- Turns one pole's pair of blades from a crossbar shared by three poles.
- Datum: hinge axis, midway between the blades; x forward, y along the blades.
- Blade inner faces are 5 mm apart. A 0.6 mm liner lies on each side of the arm, and each blade needs 0.4 mm to close in.
- Two 5 mm pins, at (10, 37.5) and (10, 52.5), must sit tight in the arm.
- Two clips of 3 mm wire cross at (26, 78) and (26, 93). They are bent beforehand and turned in.
- Closed stop: a fixed copper nose lies along the line from (18, 100) down to (8.5, 69).
- The crossbar's underside is centred at (49.3, 141.9), tipped 28° forward. Its M8 bolt is 13 mm to one side of the arm; washer 16 mm.
- Fixed copper reaches 23.4 mm from the hinge where the arm swings. Behind the closed arm, from x = −4 back, it rises past y = 28.
- Load: 300 N at (100, 237), possibly all on one arm.
- 15,000 a year.

The gap between the blades, less liners and free play, leaves exactly 3 mm. That thickness calls for S355 steel: just above the upper pin, where the arm slants forward, it is only 21.2 mm across, and 300 N × 196 mm / 226 mm³ gives 260 MPa. It is stamped, bent and zinc plated.

The foot starts at y = 27.5, clear of the fixed copper. The back edge follows the stop line, so it meets the nose along its length. The neck leans 28 degrees and ends in a flange folded square for the crossbar. With the bolt 13 mm out, its washer clears the inside of the bend.

The 9 mm bolt hole runs on through the bend as a slot, since bending would distort a round hole. That bend must be load tested. Pin holes are reamed to 4.98 mm for a press fit. Clip holes are 6 mm, so a curved 3 mm wire can be turned through.

The model, in OpenSCAD:

```openscad
// Drive arm. The bolt hole runs on through the bend as a slot, so that bending does not pull it out of shape.

$fn = 96;
eps = 0.01;

CLEAR_8 = 9;  // clearance hole, ISO 273
STEEL = 3;
CORNER = 2;
SPOTS = [78, 93];
PINS = [[10, 37.5], [10, 52.5]];
PIN_SEAT = 4.98;  // reamed in the arm, for a press fit
CLIP_R = 14.5;
CLIP_AT = 11.5;
CLIP_HOLE = 6;
CLIP_HOLES = [for (y = SPOTS) [CLIP_AT + CLIP_R, y]];
ARM_BACK = 18;
ARM_TOE = 25;
ARM_FRONT = 44;
ARM_FOOT = 27.5;
ARM_WAIST = 54;
ARM_HIP = 78;
ARM_KNEE = 107.5;
STOP_AT = 100;  // closed stop: the arm's back on the tongue's nose
STOP_L = 35;
STOP_SLANT = 17;
STOP = [ARM_BACK, STOP_AT];
CRANK = 28;
NECK_L = 39;
FLANGE_L = 22;
ARM_BOLT = 13;
WINDOW = 10;
NECK_W = (ARM_FRONT - ARM_BACK) * cos(CRANK);
NECK = [(ARM_FRONT + ARM_BACK) / 2, ARM_KNEE];
BEND_R = 1.5 * STEEL;  // at the middle of the sheet
REACH = 100;  // from the neck's foot to beyond the whole arm

function moved(place, turn, p) =
    place + [p[0] * cos(turn) - p[1] * sin(turn), p[0] * sin(turn) + p[1] * cos(turn)];

function arc(centre, r, from, to, steps = 24) =
    [for (i = [0:steps]) let (a = from + (to - from) * i / steps) centre + r * [cos(a), sin(a)]];

// The arm up to a height on its neck.
function arm_outline(neck) = [
    [0, ARM_FOOT], [ARM_TOE, ARM_FOOT], [ARM_TOE, ARM_WAIST], [ARM_FRONT, ARM_HIP], [ARM_FRONT, ARM_KNEE],
    moved(NECK, -CRANK, [NECK_W / 2, neck]), moved(NECK, -CRANK, [-NECK_W / 2, neck]),
    [ARM_BACK, ARM_KNEE], STOP, moved(STOP, -STOP_SLANT, [0, -STOP_L]), [0, ARM_WAIST]
];

module on_neck() {
    translate(NECK) rotate(-CRANK) children();
}

module rounded(points, radius = CORNER) {
    offset(r = -radius) offset(delta = radius)
        offset(r = radius) offset(delta = -radius)
            polygon(points);
}

// The sheet seen from the side, with the flange bent down at the neck's end.
module bent_sheet() {
    centre = [NECK_L - STEEL / 2 - BEND_R, -BEND_R];
    rotate([90, 0, 90])
        linear_extrude(height = 2 * REACH, center = true)
            polygon(concat(
                [[-REACH, STEEL / 2]],
                arc(centre, BEND_R + STEEL / 2, 90, 0),
                [[NECK_L, -FLANGE_L], [NECK_L - STEEL, -FLANGE_L]],
                arc(centre, BEND_R - STEEL / 2, 0, 90),
                [[-REACH, -STEEL / 2]]
            ));
}

// What the rounding takes off the flange's two lower corners.
module flange_corners() {
    for (side = [0, 1])
        mirror([side, 0, 0])
            translate([NECK_W / 2 - CORNER, NECK_L + 1, CORNER - FLANGE_L])
                rotate([90, 0, 0])
                    linear_extrude(height = STEEL + 2)
                        difference() {
                            translate([0, -CORNER - 1]) square(CORNER + 1);
                            circle(CORNER);
                        }
}

module bolt_slot() {
    translate([0, NECK_L + eps, 0])
        rotate([90, 0, 0])
            linear_extrude(height = WINDOW + eps)
                hull()
                    for (y = [-ARM_BOLT, ARM_BOLT])
                        translate([0, y]) circle(d = CLEAR_8);
}

module holes(places, d) {
    for (p = places)
        translate(p) cylinder(d = d, h = STEEL + 2, center = true);
}

difference() {
    intersection() {
        // the outline runs on past the flange, which keeps its full width
        linear_extrude(height = 2 * REACH, center = true)
            rounded(arm_outline(NECK_L + 2 * CORNER));
        on_neck() bent_sheet();
    }
    on_neck() {
        flange_corners();
        bolt_slot();
    }
    holes(PINS, PIN_SEAT);
    holes(CLIP_HOLES, CLIP_HOLE);
}
```
